A spraying drone's tank hangs between its four legs. One of these holds each corner. Datum: a point on the leg's axis.

- Leg: 18 mm carbon tube, 20° from upright, spreading downward; it may not be drilled here.
- Tank: a level ledge that faces down, 6 mm under the datum, with an upright M4 insert 39.6 mm inboard. The ledge is flat for a width of 14 mm and for 12 mm past the insert.
- The moulded tank's width varies, by up to 1.5 mm at each insert.
- The piece slides along the leg during assembly and is then fixed.
- It carries 220 N downward at the insert.
- Fertiliser, pesticide and rain reach it.
- 1,200 pieces a year.

With no hole allowed in the leg, the clamp has to grip by friction. A 24 mm collar, 22 mm high and slit on one side, closes with an M3 screw. Along the leg it must hold 220 N x cos 20° = 207 N, which at a friction of 0.15 needs about 700 N in the screw. That should be tried on a greasy tube.

The tab leans 20° to the collar, so that it lies level under the ledge. It is 12 mm wide and 6 mm thick. A gusset ends 14 mm short of the screw, and there 220 N x 14 mm bends the tab with 43 MPa.

A slot, 7.5 x 4.5 mm, runs across the tank and gives the M4 screw 1.75 mm each way for the tank's width.

It is milled from 6061-T6 flat bar in four set-ups, then anodised.

The part in FreeCAD (millimetres):

```python
"""Tank clamp, drawn with its leg upright: the origin is the datum, z runs up the leg and the tab points to -x."""

from math import cos, radians, sin, sqrt, tan

import FreeCAD as App
import Part
from FreeCAD import Vector

CLEAR = {3: 3.4, 4: 4.5}  # clearance holes, ISO 273
INSIDE_R = 5.2  # inside corners, as milled
EDGE = 0.5  # lead-in chamfers
SPLAY = 20
SKID_X = 291
FOAM_D = 30
SKID_Z = FOAM_D / 2
GRIP_D, GRIP_BORE = 24, 18.1  # the slit collar and its ear
EAR_W, EAR_R, EAR_CORNER, PINCH_R = 12, 19, 1.5, 15.5
SLIT_W, SLIT_REACH = 1.5, 1.5  # the saw reaches SLIT_REACH into the bore
TANK_CLAMP_Z, TANK_CLAMP_H, TAB_T, TAB_PAST, TAB_ROOT = 321, 22, 6, 7, 12.5


def leg_x(z):
    return SKID_X - (z - SKID_Z) * tan(radians(SPLAY))


TANK_Z = 320
SEAT_X = 140
SEAT_Z = -5
SHRINK_SLOT = (7.5, 4.5)  # screws into the tank pass through slots, as its shrinkage varies


def turned(x, y, angle):
    a = radians(angle)
    return x * cos(a) - y * sin(a), x * sin(a) + y * cos(a)


def edges_at(shape, *points):
    """The edges whose middles are at the given points."""
    return [e for e in shape.Edges if any(e.CenterOfMass.distanceToPoint(p) < 0.01 for p in points)]


def pinch_hole(x, z):
    """An M3 screw across a slit: clear on the +y side, tapped on the other."""
    clear = Part.makeCylinder(CLEAR[3] / 2, EAR_W, Vector(x, 0, z), Vector(0, 1, 0))
    tapped = Part.makeCylinder(3 / 2, EAR_W, Vector(x, 0, z), Vector(0, -1, 0))
    return [clear, tapped]


def collar(back, height):
    """The ring round an 18 mm tube with its pinch ear toward +x, and an arm that reaches back toward -x."""
    ring = Part.makeCylinder(GRIP_D / 2, height, Vector(0, 0, -height / 2))
    bar = Part.makeBox(back + EAR_R, EAR_W, height, Vector(-back, -EAR_W / 2, -height / 2))
    body = ring.fuse(bar).removeSplitter()
    root_x = sqrt((GRIP_D / 2) ** 2 - (EAR_W / 2) ** 2)
    roots = [Vector(x, y, 0) for x in (-root_x, root_x) for y in (-EAR_W / 2, EAR_W / 2)]
    body = body.makeFillet(INSIDE_R, edges_at(body, *roots))
    corners = [Vector(EAR_R, y, 0) for y in (-EAR_W / 2, EAR_W / 2)]
    return body.makeFillet(EAR_CORNER, edges_at(body, *corners))


def through_bore(height):
    """The seat of an 18 mm tube, with a lead-in at each end."""
    r = GRIP_BORE / 2
    return [
        Part.makeCylinder(r, height, Vector(0, 0, -height / 2)),
        Part.makeCone(r, r + EDGE, EDGE, Vector(0, 0, height / 2 - EDGE)),
        Part.makeCone(r + EDGE, r, EDGE, Vector(0, 0, -height / 2)),
    ]


TAB_REACH = leg_x(TANK_CLAMP_Z) - SEAT_X
TAB_DROP = TANK_CLAMP_Z - TANK_Z - SEAT_Z
TAB_SEAT = App.Placement(Vector(0, 0, 0), App.Rotation(Vector(0, 1, 0), SPLAY)) * App.Placement(
    Vector(-TAB_REACH, 0, -TAB_DROP), App.Rotation()
)  # level once the clamp is on its leg
TAB_STOCK = 51


def tank_clamp_profile():
    """Ring and tab, seen from the side, as a block across the whole collar."""
    root = (-TAB_ROOT, TAB_ROOT * tan(radians(SPLAY)) - TAB_DROP / cos(radians(SPLAY)))
    tab_top = turned(-TAB_REACH - TAB_PAST, -TAB_DROP, -SPLAY)
    tab_bottom = turned(-TAB_REACH - TAB_PAST, -TAB_DROP - TAB_T, -SPLAY)
    gusset = turned(-TAB_REACH + 2 * TAB_PAST, -TAB_DROP - TAB_T, -SPLAY)  # a gusset under the tab
    outline = [
        (-TAB_ROOT, -TANK_CLAMP_H / 2),
        (EAR_R, -TANK_CLAMP_H / 2),
        (EAR_R, TANK_CLAMP_H / 2),
        (-TAB_ROOT, TANK_CLAMP_H / 2),
        root,
        tab_top,
        tab_bottom,
        gusset,
    ]
    points = [Vector(x, -GRIP_D, z) for x, z in outline]
    block = Part.Face(Part.makePolygon(points + points[:1])).extrude(Vector(0, 2 * GRIP_D, 0))
    block = block.makeFillet(INSIDE_R, edges_at(block, Vector(root[0], 0, root[1])))
    ends = [Vector(x, 0, z) for x, z in (tab_top, tab_bottom)]
    return block.makeFillet(EAR_CORNER, edges_at(block, *ends))


def slot(length, width, depth):
    """A slot along x, reaching depth to each side of the XY plane."""
    r = width / 2
    c = length / 2 - r
    wire = Part.Wire([
        Part.LineSegment(Vector(-c, -r, -depth), Vector(c, -r, -depth)).toShape(),
        Part.Arc(Vector(c, -r, -depth), Vector(c + r, 0, -depth), Vector(c, r, -depth)).toShape(),
        Part.LineSegment(Vector(c, r, -depth), Vector(-c, r, -depth)).toShape(),
        Part.Arc(Vector(-c, r, -depth), Vector(-c - r, 0, -depth), Vector(-c, -r, -depth)).toShape(),
    ])
    return Part.Face(wire).extrude(Vector(0, 0, 2 * depth))


clamp = collar(TAB_STOCK, TANK_CLAMP_H).common(tank_clamp_profile())
for tool in through_bore(TANK_CLAMP_H) + pinch_hole(PINCH_R, 0):
    clamp = clamp.cut(tool)
slit = Part.makeBox(
    EAR_R, SLIT_W, 2 * TANK_CLAMP_H, Vector(GRIP_BORE / 2 - SLIT_REACH, -SLIT_W / 2, -TANK_CLAMP_H)
)
clamp = clamp.cut(slit)
# the slot takes up the tank's width, and a swivel on the leg its length
clamp = clamp.cut(slot(*SHRINK_SLOT, TAB_T + 1).transformed(TAB_SEAT.toMatrix()))

result = clamp.removeSplitter()
Part.show(result)
```
